Two aluminium T-slot rails lie on a robot's steel deck. Their four sawn ends are sharp, and loose nuts can slide out of the slot. Each end needs a cover.

- Datum: the rail's end face, on its centre line, at deck level.
- Rail section: 40 mm wide, 15 mm high, its top edges rounded by 1.5 mm, with the slot open at the top.
- At the robot's tail, a bearer of the cargo box lies across both rails and reaches 4.5 mm past their end faces.
- Two round channels of 6.8 mm run along the rail, 15 mm to each side and 7.5 mm up.
- The deck has an M4 thread 9 mm in front of the end face.
- Loads: a 15 g nut sliding against the cover, and knocks from boots and boxes.
- Sun, rain and dirt; no edge on which a strap or glove can catch.

A year's need is 160.

An injection mould can't be paid off by 160 small covers a year, so they are sintered from PA12 powder, which is tough enough for knocks. One shape fits all four ends.

The cap follows the rail's 40 x 15 mm section, but 0.3 mm lower, and slopes from 7 mm long at the top to 16 mm at the deck, so straps slide over it. A 4 mm wall closes the slot and keeps the nuts in.

Two pegs, 6.3 mm thick and 8 mm long, enter the rail's channels. They hold the cap in line, so a single M4 screw is enough. Its head sits in a pocket 10 mm wide, open upward for the key and to the front, on a 3 mm floor. The pegs' 0.5 mm of play takes up the position of the deck's thread.

A gloved finger or a narrow strap could drop into a pocket of 22 mm and hook on its rim. At 10 mm the pocket keeps them out and still clears the screw's 7.6 mm head by 1.2 mm on each side. The rim of its walls is rounded by 1 mm, and the cap's outer side edges by 1.5 mm, as the rail's are.

The top is at 14.7 mm, because sintering can leave it 0.3 mm too high, and from the rail's full 15 mm the bearer would then rest on plastic. This bares the top of the rail's sawn edge, so the rail's designer is asked to have that edge filed blunt, by 0.2 to 0.5 mm.

The model, in CadQuery:

```python
"""Rail cap."""

import cadquery as cq

CLEAR = {2.5: 2.9, 3: 3.4, 4: 4.5, 5: 5.5, 6: 6.6, 8: 9, 10: 10.2}

RAIL_W = 40
RAIL_H = 15
RAIL_CAP_H = RAIL_H - 0.3  # a cap sintered 0.3 too high doesn't lift the bearer
RAIL_VOID = (15, 7.5, 6.8)
RAIL_CAP_SCREW = 9


def make_rail_cap():
    piece = (
        cq.Workplane("XZ")
        .polyline([(0, 0), (16, 0), (7, RAIL_CAP_H), (0, RAIL_CAP_H)])
        .close()
        .extrude(RAIL_W / 2, both=True)
        .edges(cq.selectors.NearestToPointSelector((7, 0, RAIL_CAP_H)))
        .fillet(2)
    )
    # each round runs on along its edge and down the slope
    piece = piece.edges("|X and >Z").fillet(1.5)

    # too narrow for a gloved finger
    pocket = (
        cq.Workplane("XY", origin=(4, 0, 3))
        .box(12, 10, RAIL_H, centered=(False, True, False))
        .edges("|Z and <X")
        .fillet(1)
    )
    piece = (
        piece.cut(pocket)
        .edges(cq.selectors.NearestToPointSelector((4, 0, RAIL_CAP_H)))
        .fillet(1)
    )

    screw_hole = cq.Workplane("XY").center(RAIL_CAP_SCREW, 0).circle(CLEAR[4] / 2).extrude(3)
    bosses = (
        cq.Workplane("YZ")
        .pushPoints([(-RAIL_VOID[0], RAIL_VOID[1]), (RAIL_VOID[0], RAIL_VOID[1])])
        .circle((RAIL_VOID[2] - 0.5) / 2)
        .extrude(-8)
    )
    return piece.cut(screw_hole).union(bosses)


result = make_rail_cap()
```
